One hydraulic piston opens and shuts both jaws of a subsea gripper. Zero is the open end of its cylinder, positive toward the jaws.

- Bore 28 mm, closed at 34 by a wall with an 18 mm rod guide. A plug fills the bore up to 8.
- A U-cup and a wiper for an 18 mm rod sit beyond the wall, with their lips at 39.5 and 54. The rod enters them from inside.
- The closing oil comes in through a 3 mm port at 31.5, which the piston's seal must never reach.
- The jaws' levers lie on both sides of the rod, 19 mm apart, and take a 10 mm cross pin: at 68 when shut, at 78 when open.
- Piston seal: O-ring 24 x 2.5.

Pressure is 140 bar, and the stroke takes two seconds. Oil on one side, sea water on the other. Twelve a year.

The rod meets sea water and a seal, so piston and rod are one piece, turned from stainless 316. At 140 bar the ring of oil around the rod pulls with 361 mm2 x 14 MPa, or about 5 kN. The weakest section is at the cross hole, where about 83 mm2 remain: 61 MPa.

The head runs from 9 to 20 with the jaws shut, 1 mm short of the plug, so the jaws shut fully before the piston meets a stop. A 23 mm collar reaches to 24. After 10 mm of travel it meets the end wall and holds the head at 30, where the port begins; the O-ring stays behind.

The groove leaves its 2.5 mm cord a gap of 2 mm. It has no room for back-up rings, and the head is 0.08 mm smaller than the bore: at 140 bar a common O-ring of 70 Shore can creep into that clearance as it slides, and be nibbled away. So this one is of NBR of 90 Shore, stiff enough to stay in its groove. The order has to name the hardness, as the size alone usually brings 70. On assembly the cross hole has to pass through the rod seal, so the piece is tumbled after reaming, to leave no edge that cuts.

The part in CadQuery (millimetres):

```python
"""Jaw piston. Its collar ends the stroke before the seal reaches the port; shut jaws leave it 1 mm to go. The rod seal's track never passes the wiper."""

import cadquery as cq

JAW_BORE_R = 14
JAW_BORE_L = 34
JAW_ROD_R = 9
JAW_STROKE = 10
JAW_PIN_Z = 68
JAW_PIN_D = 10


def groove(r, root, z, width):
    """Corners of a square groove from z to z + width."""
    return [(r, z), (root, z), (root, z + width), (r, z + width)]


PISTON_TOP = 20
PISTON_RING_Z = 14.5  # O-ring 24 x 2.5, NBR of 90 Shore: it slides at 140 bar without back-up rings

head, rod, collar = JAW_BORE_R - 0.04, JAW_ROD_R - 0.03, JAW_BORE_L - JAW_STROKE
part = (
    cq.Workplane("XZ")
    .polyline([
        (0, 9), (head - 0.5, 9), (head, 9.5),
        *groove(head, JAW_BORE_R - 2, PISTON_RING_Z - 1.7, 3.4),
        (head, PISTON_TOP - 0.5), (head - 0.5, PISTON_TOP),
        (11.5, PISTON_TOP), (11.5, collar), (rod, collar),
        (rod, JAW_PIN_Z + 10), (rod - 1, JAW_PIN_Z + 11), (0, JAW_PIN_Z + 11),
    ])
    .close()
    .revolve(360, (0, 0), (0, 1))
)
pin_hole = (
    cq.Workplane("XZ", origin=(0, JAW_ROD_R, JAW_PIN_Z))
    .circle(JAW_PIN_D / 2)
    .extrude(2 * JAW_ROD_R)
)

result = part.cut(pin_hole)
```
